Please design the spring that touches one blade of an RJ45 plug and carries its current to a circuit board. Datum: port floor at the front face; D depth, H height, mm.

The blade's top stands at H 5.89 to 6.15 and meets the spring at about D 8; the plug stops at D 8.7. Press with at least 0.8 N on the lowest blade, for 750 matings at 1.5 A. The board's underside is at H 10.0; it is 1.0 thick, with a 0.9 hole at D 10.0. Under it a plastic groove, 0.59 wide, has its floor at H 9.525 and pinches the spring between D 7.7 and 8.7, with ribs 0.44 apart. The groove is open below. The port's roof is at H 6.8, and the housing closes the front at D 1.8. A sill at H 4.6, from D 8.7 to 10.0, supports the free tip.

Neighbours stand at 1.02 pitch. We need 4,000,000 a year.

The trouble is length. A straight arm from the port's front to the blade is about 6 mm long, and a 0.7 mm lift would stress 0.45 mm strip to 1.5 × 110,000 × 0.45 × 0.7 / 6² = 1,400 MPa.

So the spring doubles back. From the solder tail a leg runs forward along the groove, a U bend turns it at D 2.2, and the beam returns into the port. All three flex. I expect 1.0 to 1.7 N, to be tested. At 1.7 N the bend sees 1.7 × 5.8 / 0.0162 = 610 MPa, which extra hard phosphor bronze bears.

The section is 0.48 × 0.45 mm, stamped from strip, with gold where the blade wipes. Bends have a 0.9 mm inside radius, twice the thickness. Once fitted, the beam starts at 6 degrees, so that by D 5.3 it dips only about 0.2 mm below the port's roof, then steepens to 25 degrees to meet the blade. Its tip rests on the sill at D 9.7. The tail stands 0.4 mm proud of the board for solder.

A spring formed to its fitted shape, with its tip only touching the sill, has no preload and may press the lowest blade with less than 0.8 N. So the program draws the free shape, with the beam turned 2.5 degrees further down about the U bend's centre, which lowers its underside by 0.27 mm at the blade, D 8. The free beam runs at 8.5 and then 27.5 degrees, and the sill lifts its tip by about 0.3 mm.

CAD program (CadQuery, mm):

```python
"""Short spring contact, drawn in its free shape.

x = 0 is the port's front face and x points out of the port, so D = -x.
z = 0 lies 3.6 mm below the port's floor, so H = z - 3.6.
"""

from math import cos, radians, sin, tan
import cadquery as cq

BOARD_Z = 13.6
BOARD_T = 1
BOARD_TOP = BOARD_Z + BOARD_T
TAIL_XS = (-10, -11.8)
TAIL_OUT = 0.4
CONTACT_T, CONTACT_W, CONTACT_R, CONTACT_SLOPES = 0.45, 0.48, 0.9, (6, 25)
CONTACT_LEG = 12.9
CONTACT_KNEE = -2.2
CONTACT_KINK = -5.3
CONTACT_TIP = -9.7
CONTACT_FREE = 2.5  # degrees of preload: the free beam is turned down this far from its fitted place
SIDE = "XZ"  # side outlines are (x, z)

tail_x = TAIL_XS[0]

flat, steep = map(radians, CONTACT_SLOPES)
mid_r = CONTACT_R + CONTACT_T / 2  # bend radius of the middle line
apex = CONTACT_KNEE + mid_r * (1 / tan(flat / 2) - 1)  # where leg and beam would meet
kink = CONTACT_LEG - (apex - CONTACT_KINK) * tan(flat)
kink_run = mid_r * tan((steep - flat) / 2)  # from the kink to either end of its bend
bend_x, bend_z = CONTACT_KNEE - mid_r, CONTACT_LEG - mid_r  # centre of the U bend
free = radians(CONTACT_FREE)


def turned_down(x, z):
    """A point of the fitted beam, turned about the U bend to its place in the free spring."""
    dx, dz = x - bend_x, z - bend_z
    return bend_x + dx * cos(free) - dz * sin(free), bend_z + dx * sin(free) + dz * cos(free)


def contact_side(offset):
    """One side of the sheet: the ends of its straight runs, offset from the middle line."""
    runs = [
        # start, end, normal
        ((tail_x, BOARD_TOP + TAIL_OUT), (tail_x, CONTACT_LEG + mid_r), (1, 0)),
        ((tail_x + mid_r, CONTACT_LEG), (CONTACT_KNEE - mid_r, CONTACT_LEG), (0, 1)),
        (
            (CONTACT_KNEE - mid_r + mid_r * sin(flat), CONTACT_LEG - mid_r - mid_r * cos(flat)),
            (CONTACT_KINK + kink_run * cos(flat), kink + kink_run * sin(flat)),
            (sin(flat), -cos(flat)),
        ),
        (
            (CONTACT_KINK - kink_run * cos(steep), kink - kink_run * sin(steep)),
            (CONTACT_TIP, kink - (CONTACT_KINK - CONTACT_TIP) * tan(steep)),
            (sin(steep), -cos(steep)),
        ),
    ]
    points = [(x + offset * nx, z + offset * nz) for start, end, (nx, nz) in runs for x, z in (start, end)]
    return points[:4] + [turned_down(*point) for point in points[4:]]  # the last two runs are the beam


def trace(outline, points):
    """Straight runs joined by tangent bends, from the first point on."""
    outline = outline.lineTo(*points[1])
    for bend_end, run_end in zip(points[2::2], points[3::2]):
        outline = outline.tangentArcPoint(bend_end, relative=False).lineTo(*run_end)
    return outline


left = contact_side(CONTACT_T / 2)
right = contact_side(-CONTACT_T / 2)[::-1]

outline = trace(cq.Workplane(SIDE).moveTo(*left[0]), left)
outline = trace(outline.lineTo(*right[0]), right)
contact = outline.close().extrude(CONTACT_W / 2, both=True)

result = contact
```
